In a robot's spring balancer this part sits on the rod's end and takes the push of two nested springs, up to 12.8 kN together. Datum is the rod's end face. The rod is 75 mm thick, with an M54×2 thread 63 mm deep in its end. The springs stand round the rod and press away from it: the outer one is 166 mm outside and 134 inside, the inner one 128 and 103. The inner one must be centred. An acetal sleeve round the rod, 76 mm inside and 100 outside, ends flush with the rod and has three M5 threads on an 88 mm circle; it hangs from this part. The barrel's bore is 170 mm, and a bought PTFE strip, 9.8 × 1.55 mm, should guide the part in it over a 300 mm stroke. Air must pass. Nothing may work loose. We build 600 a year.

This is a disc on a threaded stub, turned in one piece from C45. The M54×2 thread is 54 mm long and is set with threadlocker.

A boss of 101 mm, 4 mm high, rests on the rod's end and on the acetal sleeve, and centres the inner spring. Beyond it the disc is 14 mm thick and 168.4 mm across, so both springs have a full seat. The springs push the disc off the rod, so only the stub holds it. Bending is worst round the stub's 51 mm neck, at about 3,410 N·mm per mm of circumference, or 6 × 3,410 / 18² = 63 MPa, well under the 275 MPa or so at which C45 yields.

The rim has a groove 10 mm wide and 166.4 mm across. The strip in it stands out to 169.5 mm, so steel never touches the barrel.

Six 8 mm holes on a 131 mm circle open at the gap between the springs. They let air through and take the pin spanner. Three counterbored holes hold the sleeve's M5 screws, with their heads below the surface. The holes are milled and the part is blackened.

CAD program (CadQuery, mm):

```python
"""Piston."""

import cadquery as cq

SPRING_PILOT = 101
CLEAR = {5: 5.5}
EDGE = 0.5
TOP = 18

# The (radius, z) corners of the turned outside, each outer corner chamfered.
outline = [
    (0, -59),
    (27 - EDGE, -59), (27, -59 + EDGE),
    (27, -5 - EDGE), (27 - EDGE, -5),
    (25.5, -5), (25.5, 0),
    (SPRING_PILOT / 2 - EDGE, 0), (SPRING_PILOT / 2, EDGE),
    (SPRING_PILOT / 2, 4),
    (84.2 - EDGE, 4), (84.2, 4 + EDGE),
    (84.2, 6 - EDGE), (84.2 - EDGE, 6),
    (83.2, 6), (83.2, 16),
    (84.2 - EDGE, 16), (84.2, 16 + EDGE),
    (84.2, TOP - EDGE), (84.2 - EDGE, TOP),
    (0, TOP),
]

piston = cq.Workplane("XZ").polyline(outline).close().revolve(360, (0, 0, 0), (0, 1, 0))

# for the pin spanner, and to let the air by between the springs
piston = (
    piston.copyWorkplane(cq.Workplane("XY", origin=(0, 0, TOP)))
    .polarArray(131 / 2, 0, 360, 6)
    .hole(8)
)

# counterbored holes for the screws of the spring guide
piston = (
    piston.copyWorkplane(cq.Workplane("XY", origin=(0, 0, TOP)))
    .polarArray(88 / 2, 30, 360, 3)
    .cboreHole(CLEAR[5], 10, 5.5)
)

result = piston
```
